Each pole of a 250 A contactor needs a conductor from its flexible shunt, in front of a 25 mm insulating panel, to a cable lug behind it. In front, the conductor seats against an insulating base, 49 mm from the panel's front face, in a channel 20.6 mm wide; one M8 bolt holds it there, a second, 25 mm lower, clamps the shunt, and a tapped steel plate behind both reaches 6.5 mm past the lower one. The cable's M10 bolt is 74 mm behind the panel's front face and 34 mm below the shunt's bolt, on a face that slopes 10° downward to the rear. Terminals may run 65 K above the air, and the yearly need is 3,000.

One strip can run from the shunt to the cable with a single bend and no joint between. I laser-cut it from 5 mm copper, bend it, drill the two M8 clearance holes and tin it.

It is 20 mm wide, which fits the channel with 0.3 mm on each side, so the bar cannot swivel when the cable is bolted on. The plain section carries 250 / (20 × 5) = 2.5 A/mm².

The bend turns the bar through 80°, which gives the rear leg its 10° slope. Its inside radius is 5 mm, one thickness. It ends 6.7 mm from the shunt's bolt, so the tapped plate still lies on flat copper.

Round the 10.5 mm lug hole the bar widens to 23 mm. That leaves (23 − 10.5) × 5 = 62.5 mm² beside the hole, where a straight edge would leave 47.5 mm².

The model, in build123d:

```python
"""Load bar. x points up, and z runs forward from the panel's front face."""

from math import cos, radians, sin, tan
from build123d import *

SIDES = (-1, 1)
EAR_Z = 49
LOAD_T = 5
LOAD_W = 20
LOAD_X = 69
LOAD_L = 134
LOAD_LEAN = 10
LOAD_BOLTS = (82, 107)
LUG_HOLE, LUG_EDGE = 10.5, 12  # for M10 cable lugs
HANG = (Align.CENTER, Align.CENTER, Align.MAX)
CUT = Mode.SUBTRACT


def toward(p, angle, length):
    return p[0] + length * cos(radians(angle)), p[1] + length * sin(radians(angle))


def rounded(points, closed):
    """Lines through (x, y) or (x, y, corner radius)."""
    p, edges, last = [Vector(*q[:2]) for q in points], [], None
    for i, q in enumerate(points):
        start = end = p[i]
        if len(q) > 2:
            a, b = (p[i - 1] - p[i]).normalized(), (p[(i + 1) % len(p)] - p[i]).normalized()
            half = radians(a.get_angle(b)) / 2
            start, end = p[i] + a * q[2] / tan(half), p[i] + b * q[2] / tan(half)
        if last is None:
            first = start
        elif (start - last).length > 1e-6:
            edges.append(Edge.make_line(last, start))
        if len(q) > 2:
            edges.append(Edge.make_three_point_arc(start, p[i] + (a + b).normalized() * (q[2] / sin(half) - q[2]), end))
        last = end
    return Wire(edges + [Edge.make_line(last, first)] * closed)


def outline(*points, mode=Mode.ADD):
    """Sketches a polygon, anticlockwise, with its corner radii."""
    add(Face(rounded(points, True)), mode=mode)


def bent(t, r, *points):
    """Sketches the section of a strip along its middle line; r is the inside radius unless a corner names its own."""
    p, rims = [Vector(*q[:2]) for q in points], ([], [])
    ways = [(b - a).normalized() for a, b in zip(p, p[1:])]
    for q, at, a, b in zip(points, p, ways[:1] + ways, ways + ways[-1:]):
        turn, inside = a.cross(b).Z, q[2] if len(q) > 2 else r
        for s, rim in zip(SIDES, rims):
            corner = at + Vector(0, 0, s * t / 2).cross(a + b) / (1 + a.dot(b))
            rim.append((corner.X, corner.Y) + ((inside + t * (s * turn < 0),) if abs(turn) > 1e-6 else ()))
    outline(*rims[0], *rims[1][::-1])


def holes(d, depth, places):
    """Holes that go in along -z of each place."""
    with Locations(*places):
        Cylinder(d / 2, depth, align=HANG, mode=CUT)


knee = (LOAD_X, EAR_Z - LOAD_T / 2)
eye = Pos(knee[0], 0, knee[1]) * Rot(0, 90 + LOAD_LEAN, 0) * Pos(LOAD_L - LUG_EDGE, 0, LOAD_T / 2)
with BuildPart() as p:
    with BuildSketch(Plane.XZ):
        bent(LOAD_T, LOAD_T, (LOAD_BOLTS[1] + 11, knee[1]), knee, toward(knee, -90 - LOAD_LEAN, LOAD_L))
    extrude(amount=LOAD_W / 2, both=True)
    with Locations(eye):
        Cylinder(LOAD_W / 2 + 1.5, LOAD_T, align=HANG)
    holes(LUG_HOLE, LOAD_T, [eye])
    holes(9, LOAD_T, [Pos(x, 0, EAR_Z) for x in LOAD_BOLTS])

result = p.part
```
